- Middle wrist link of a robot: it tilts on the link behind and carries the roll axis in front.
- Datum: the tilt axis at the wrist's middle; x runs forward along the roll axis.
- Tilt: 6 mm axle, bearings 6 x 12 x 4. Two gears show detent faces at 19 mm either side, with 5 mm mouths on a 20 mm radius.
- Slip clutch: four 7.8 mm balls a side, with springs 7.1 mm across that end at 44.8 mm, in covers outside this link. Each cover has two pegs, 3 mm across and 4 mm long, 12 mm before and behind the tilt axis. It slips at up to 3.5 N m.
- The link behind leaves 31.3 mm of radius round the cheeks, but its motors, two a side, reach in to 27.5 mm.
- Roll: the next link turns on bearings 30 x 37 x 4 at x 58.5 and 25 x 32 x 4 at x 72, and starts at x 65.5. Its 61 mm gear begins at x 58.5. It has a mark for homing at z 11.5 to 14.5, on the -y side.
- Two motors, 15 mm cans, drive that gear at 35 mm centres.
- Three 2 mm leads go on through the roll axis.
- 27 N upward at x 160; two links a year.

A fork for the clutch and a hollow shaft for the roll axis point in different directions, with motor pockets between them. That suits sintered nylon. Both journals and the motors' seats are then cut in one set-up, so the roll gears keep their centres.

Each cheek is 21.5 mm thick, from 19.3 to 40.8 mm. That length guides ball and spring in one straight bore of 7.85 mm; a thin cheek would leave most of the spring to a deep cover, whose bores would have to line up with the cheek's. The cheeks' 27 mm radius clears the link behind by 4 mm, but its motors by only 0.5 mm, so the cheeks can't grow.

The roll shaft steps from 29.97 to 24.97 mm, so both bearings slide on from the front. A groove in front of the smaller one takes a retaining ring. The bearings stand 13.5 mm apart, and the push loads the front one with 27 × 99.5/13.5 = 200 N.

A 17 mm bore passes the leads and leaves 4 mm of wall under the smaller bearing. The motors go in can first, in bored seats of 15.05 mm.

The part in build123d (millimetres):

```python
"""The clutch fork, with the roll motors' pockets and the hollow roll shaft. J5 is the tilt axis, J6 the roll axis."""

from math import cos, radians, sin
from build123d import *

J5_CLUTCH = dict(circle=20, ball=7.8, balls=4, mouth=5, detents=12, wire=1.143, outer=7.137, coils=8, fitted=19.8, free=21.336)  # 15.5 N a ball: 3 N m, 24 N upward at x 160; 3.5 N m, 27 N with the axle's nut home; the weight ahead takes 5 N of each push
BALL_PLAY = 0.05  # in the reamed bores
MODULE = 0.5
GEAR_TEETH = 120
SPUR_TEETH = 20
MOTOR_R = MODULE * (GEAR_TEETH + SPUR_TEETH) / 2
GEAR_ROOM = 31.3
CAN_D = 15
MOTOR_L = 21
EAR_PITCH = 20
EAR_T = 1
GEARBOX_L, EAR_PILOT, CAN_SEAT = 10, 7.5, 15.05  # the cans sit in bored seats
BIG = (30, 37, 4)
MID = (25, 32, 4)
CHEEK_BEARING = (6, 12, 4)
DRUM_HALF = 19
WRIST_HALF = 40.8
CHEEK_R = 27
CHEEK_GAP = 0.3
COVER_PEG, COVER_PEG_R, PEG_PLAY = (3, 4), 12, 0.6  # two pegs clock a cover on its cheek, so that the springs stand straight
L2_FORK, L2_FLARE, L2_END, L2_HALF_H, L2_FLANGE_H, L2_PAD_H = 34.5, (41.5, 52), 65, 24, 34, 10
GEAR_C_X = 58.5
J6_BEARING = 72
J6_BORE = 17
CLIP_GROOVE, CLIP_T = 22.5, 1.2  # crescent ring for a 25 mm shaft
MARK_Z = (11.5, 14.5)
PLASTIC_PRESS, WIDE_PLASTIC_PRESS = 0.05, 0.08  # of metal in plastic, to 25 mm and over
PUSH_FIT = 0.03
PILOT = {2.2: 1.7, 2.9: 2.3, 3: 2.55}  # for screws that form their thread in nylon
ADD = Mode.ADD
CUT = Mode.SUBTRACT
UP = (Align.CENTER, Align.CENTER, Align.MIN)
X, Y, Z = Vector(1, 0, 0), Vector(0, 1, 0), Vector(0, 0, 1)
SIDES = (1, -1)


def polar(r, angle):
    return r * cos(radians(angle)), r * sin(radians(angle))


def frame(origin, z=Z, x=None):
    return Plane(origin=origin, z_dir=z, x_dir=x).location


def side(y):
    """Sketch plane with x forward and z up; it extrudes toward -y."""
    return Plane.XZ.offset(-y)


def block(xs, ys, zs, mode=ADD):
    with Locations((sum(xs) / 2, sum(ys) / 2, sum(zs) / 2)):
        Box(*(abs(b - a) for a, b in (xs, ys, zs)), mode=mode)


def rod(d, start, end, mode=ADD):
    way = Vector(end) - Vector(start)
    with Locations(frame(start, way)):
        Cylinder(d / 2, way.length, align=UP, mode=mode)


def bore(d, start, end):
    rod(d, start, end, CUT)


def outline(*corners, mode=ADD):
    """A closed outline in the open sketch; a third number rounds that corner."""
    face = Face(Wire.make_polygon([c[:2] for c in corners]))
    for x, y, radius in (c for c in corners if len(c) == 3):
        face = face.fillet_2d(radius, [face.vertices().sort_by_distance((x, y, 0))[0]])
    add(face if face.normal_at().Z > 0 else -face, mode=mode)


def lathe(*corners):
    """An outline of (radius, z), revolved about z."""
    with BuildPart() as turned:
        with BuildSketch(Plane.XZ):
            outline(*corners)
        revolve(axis=Axis.Z)
    return turned.part


def seat(d, depth, *mouths, lead=0.4):
    """A bore with a lead-in chamfer; z of each mouth looks out of it."""
    with Locations(*mouths):
        add(lathe((0, 0), (d / 2 + lead, 0), (d / 2, -lead), (d / 2, -depth), (0, -depth)), mode=CUT)


def tight(bearing):
    """Its seat in nylon, as bored."""
    return bearing[1] - (PLASTIC_PRESS if bearing[1] <= 25 else WIDE_PLASTIC_PRESS)


def sink(d, depth, *places):
    """A plain hole down -z of each place; a negative depth goes up."""
    with Locations(*places):
        bore(d, (0, 0, 0), (0, 0, -depth))


def shoulder(size):
    """Outside diameter of a ball bearing's inner ring."""
    return size[0] + 0.32 * (size[1] - size[0])


def motor_frame(origin, shaft, terminals):
    return frame(origin, shaft, Vector(terminals).cross(Vector(shaft)))


J6_PLACES = [motor_frame((GEAR_C_X - 1, s * MOTOR_R, 0), X, -s * Y) for s in SIDES]


def ear_screws(can_first):
    """Screw heads in a motor's frame: on its face if it goes in can first, else behind its ears."""
    return [frame((s * EAR_PITCH / 2, 0, 0 if can_first else -EAR_T), Z if can_first else -Z) for s in SIDES]


def motor_pockets(places, can_first, depth):
    wide, end = CAN_D / 2 + 0.5, -depth - EAR_T * can_first
    with BuildPart() as room:
        block((-4.6, 4.6), (0, 10.2), (end, 9 * can_first))
        with BuildSketch(Plane.XY.offset(-EAR_T if can_first else end)):
            SlotCenterToCenter(EAR_PITCH, 5.2)
        extrude(amount=10 if can_first else depth)
        if can_first:
            add(lathe((0, end), (CAN_SEAT / 2, end), (CAN_SEAT / 2, -GEARBOX_L - 1), (wide, -GEARBOX_L - 0.5), (wide, 9), (0, 9)))
        else:
            add(lathe((0, end), (wide, end), (wide, 0), (6.1, 0), (6.1, 8), (0, 8)))
    with Locations(*places):
        add(room.part, mode=CUT)
        sink(PILOT[2.2], EAR_PILOT, *ear_screws(can_first))


def eight_sided(half_w, half_h, flat_w, flat_h):
    quarter = [(half_w, flat_h), (flat_w, half_h)]
    half = quarter + [(-y, z) for y, z in quarter[::-1]]
    outline(*half, *[(y, -z) for y, z in half[::-1]])


CLIP_X = J6_BEARING + MID[2]
BALL_SPOTS = [polar(J5_CLUTCH["circle"], 360 / J5_CLUTCH["balls"] * k) for k in range(J5_CLUTCH["balls"])]

floor, inside, end = GEAR_C_X - 1 - EAR_T, DRUM_HALF + CHEEK_GAP, CLIP_X + 3.5
big, mid = (BIG[0] - PUSH_FIT) / 2, (MID[0] - PUSH_FIT) / 2
arm, flange = (WRIST_HALF, L2_HALF_H, WRIST_HALF - 5, L2_HALF_H - 4), (WRIST_HALF, L2_FLANGE_H, 20, 17)
with BuildPart() as link:
    for x, size in ((0, arm), (L2_FLARE[0], arm), (L2_FLARE[1], flange), (L2_END, flange)):
        with BuildSketch(Plane.YZ.offset(x)):
            eight_sided(*size)
    loft(ruled=True)
    rod(2 * CHEEK_R, (0, -WRIST_HALF, 0), (0, WRIST_HALF, 0))
    with BuildSketch(Plane.XY):  # pads over the motors
        half = [(CHEEK_R + 1.5, WRIST_HALF - 1), (CHEEK_R + 7, WRIST_HALF + 4), (L2_END, WRIST_HALF + 4)]
        outline(*half, *[(x, -y) for x, y in half[::-1]])
    extrude(amount=L2_PAD_H, both=True)
    block((L2_END - 4, L2_END), (-WRIST_HALF - 4.8, -WRIST_HALF), MARK_Z)  # meets the next link's mark when the roll axis is at home
    block((-CHEEK_R, L2_FORK), (-inside, inside), (-CHEEK_R, CHEEK_R), CUT)
    bore(2 * GEAR_ROOM, (floor, 0, 0), (L2_END, 0, 0))
    motor_pockets(J6_PLACES, True, MOTOR_L - 0.5)
    with Locations(frame((0, 0, 0), X)):
        add(lathe((0, floor), (shoulder(BIG) / 2, floor), (shoulder(BIG) / 2, GEAR_C_X), (big, GEAR_C_X), (big, GEAR_C_X + BIG[2]), (shoulder(MID) / 2, GEAR_C_X + BIG[2] + 2.5),
                  (shoulder(MID) / 2, J6_BEARING), (mid, J6_BEARING), (mid, CLIP_X), (CLIP_GROOVE / 2, CLIP_X), (CLIP_GROOVE / 2, CLIP_X + CLIP_T + 0.1),
                  (mid, CLIP_X + CLIP_T + 0.1), (mid, end - 0.5), (mid - 0.5, end), (0, end)))
    seat(J6_BORE, end - L2_FORK, frame((L2_FORK, 0, 0), -X), lead=2)
    with BuildSketch(side(MOTOR_R - 6)):  # the motors' leads cross here
        with Locations((45, 0)):
            SlotOverall(16, 7)
    extrude(amount=2 * MOTOR_R - 12, mode=CUT)
    for s in SIDES:
        seat(tight(CHEEK_BEARING), CHEEK_BEARING[2], frame((0, s * WRIST_HALF, 0), s * Y))
        seat(J5_CLUTCH["ball"] + BALL_PLAY, WRIST_HALF - inside, *[frame((x, s * WRIST_HALF, z), s * Y) for x, z in BALL_SPOTS])
        seat(COVER_PEG[0] + PEG_PLAY, COVER_PEG[1] + PEG_PLAY, *[frame((t * COVER_PEG_R, s * WRIST_HALF, 0), s * Y) for t in SIDES])
    bore(9.5, (0, -WRIST_HALF, 0), (0, WRIST_HALF, 0))

result = link.part
```
